In three joints of a robot arm, each piston pulls two tendons, one on either side of its cylinder, by a pin straight through it. The same pin should serve all six pistons, so we'll need 120 a year.

The pistons are hollow, with an 8.00 mm cross hole through walls 3.4 mm thick, and are 45.9, 35.9 or 27.9 mm in diameter. The pin goes in from the side once the piston is in its cylinder, and then travels in slots 8.1 mm wide. Tendons run 29.2 mm from the piston's middle. Each ends in a soft fibre eye with legs up to 2.5 mm thick, which is hooked on by hand and must stay put when slack. Nothing may reach beyond 32.5 mm from the middle.

Worst pulls per tendon are 2.43, 1.45 and 0.85 kN, in the order of the pistons. The liquid around it is water.

Bending decides the material. The largest piston is the worst: its tendon pulls 8.0 mm outside the middle of the piston's wall, so 2,430 × 8.0 / 50.3 = 386 MPa in the 8 mm shank. Hardened 420 stainless carries that and resists wear in the slots and rust.

The shank is ground to 8.03 mm, a light press in the hole that still runs in an 8.1 mm slot. At each end a groove 2.7 mm wide and 5 mm in diameter centres the eye at 29.2. At its inner edge the largest pull gives 2,430 × 1.35 / 12.3 = 267 MPa.

A 0.9 mm lip of 7.6 mm diameter keeps a slack eye on. Being under 8 mm, it passes the piston's hole when the pin is pressed in. The pin ends at 31.45 mm. Grooves and lips are turned in a collet, and after grinding the pin is tumbled, since a sharp edge would cut the fibres.

CAD program (build123d, mm):

```python
"""Long cross pin. Hardened, and pressed into a piston; a tendon's eye is hooked over the lip at each end."""

from build123d import *

PRESS = 0.03
PIN_D, PIN_NECK, PIN_GROOVE, PIN_LIP, LIP_D = 8, 5, 2.7, 0.9, 7.6  # a tendon's eye lies in the groove at each end of a cross pin
WIDE_TRACK = 29.2


def outline(*points, plane=Plane.XY):
    """A sketch through points; a third figure breaks that corner with a chamfer, or with a radius if it is negative."""
    with BuildSketch() as sketch:
        Polygon(*[p[:2] for p in points], align=None)
        for x, y, size in (p for p in points if len(p) > 2):
            corner = sketch.vertices().sort_by_distance((x, y, 0))[0]
            chamfer(corner, size) if size > 0 else fillet(corner, -size)
    return plane * sketch.sketch


def half_section(*points):
    """The half section of a turned piece, through points (radius, z)."""
    return outline(*points, plane=Plane.XZ)


track = WIDE_TRACK

inner, outer = track - PIN_GROOVE / 2, track + PIN_GROOVE / 2
half = [((PIN_D + PRESS) / 2, inner, 0.3), (PIN_NECK / 2, inner, 0.5), (PIN_NECK / 2, outer, 0.5), (LIP_D / 2, outer, 0.2), (LIP_D / 2, outer + PIN_LIP, 0.2), (0, outer + PIN_LIP)]
with BuildPart() as pin:
    revolve(half_section(*[(r, -z, *corner) for r, z, *corner in half[::-1]], *half), Axis.Z)

result = pin.part
```
